A strapped battery of 0.9 kg sits on the metal top deck of a quadcopter and needs a grippy, soft seat.

- The deck is flat and 27 mm wide here, with two openings of 15 x 24 mm centred 14 mm before and behind the seat's centre.
- Screw heads 5.7 mm across and 1.65 mm high stand at x ±9.5, y ±35 mm from that centre. The battery must not touch them.
- Landing presses the battery down with up to 177 N; the straps hold it otherwise.
- The seat stays on the deck when the battery is changed.
- Outdoors, sun and dust, -10 to 40 °C.
- Annual need: 5,000.

The screw heads set both length and height. At 62 mm long the pad ends 1.1 mm short of them, and its 2 mm body with 0.4 mm studs lifts the battery 0.75 mm above them. At 24.5 mm wide it stays 1.25 mm inside each edge of the deck.

EPDM withstands sun and keeps its spring in the cold. Plain sheet could be die cut, but studs give dust somewhere to go other than the contact face, so the pad is pressed in a mould.

There are 293 studs, each 1.4 mm square, turned 45 degrees and set in staggered rows. Together they offer 574 mm², but about 155 of them lie over the deck's two openings and carry little. The other 138 or so, 270 mm², take the 177 N at about 0.65 MPa. With a rubber modulus of about 4 MPa that squeezes the studs by some 0.07 mm and the body under them by 0.1 mm, well within the 0.75 mm above the screw heads. The underside is plain, to be bonded to the deck.

The model, in CadQuery:

```python
"""Battery pad."""

import math

import cadquery as cq

PAD_W, PAD_L, PAD_T, STUD, STUD_H, STUD_PITCH = 24.5, 62, 2, 1.4, 0.4, 3  # the pad stands above the screw heads

columns, rows = int((PAD_W - 2) // STUD_PITCH) + 1, int((PAD_L - 2) // STUD_PITCH)
stud_diagonal = STUD * math.sqrt(2)

pad = (
    cq.Workplane("XY")
    .box(PAD_W, PAD_L, PAD_T, centered=(True, True, False))
    .edges("|Z")
    .fillet(1)
    .faces(">Z")
    .workplane(origin=(0, 0, PAD_T))
    .rarray(STUD_PITCH, STUD_PITCH, columns, rows)
    .polygon(4, stud_diagonal)
    .rarray(STUD_PITCH, STUD_PITCH, columns - 1, rows - 1)
    .polygon(4, stud_diagonal)
    .extrude(STUD_H)
)

result = pad
```
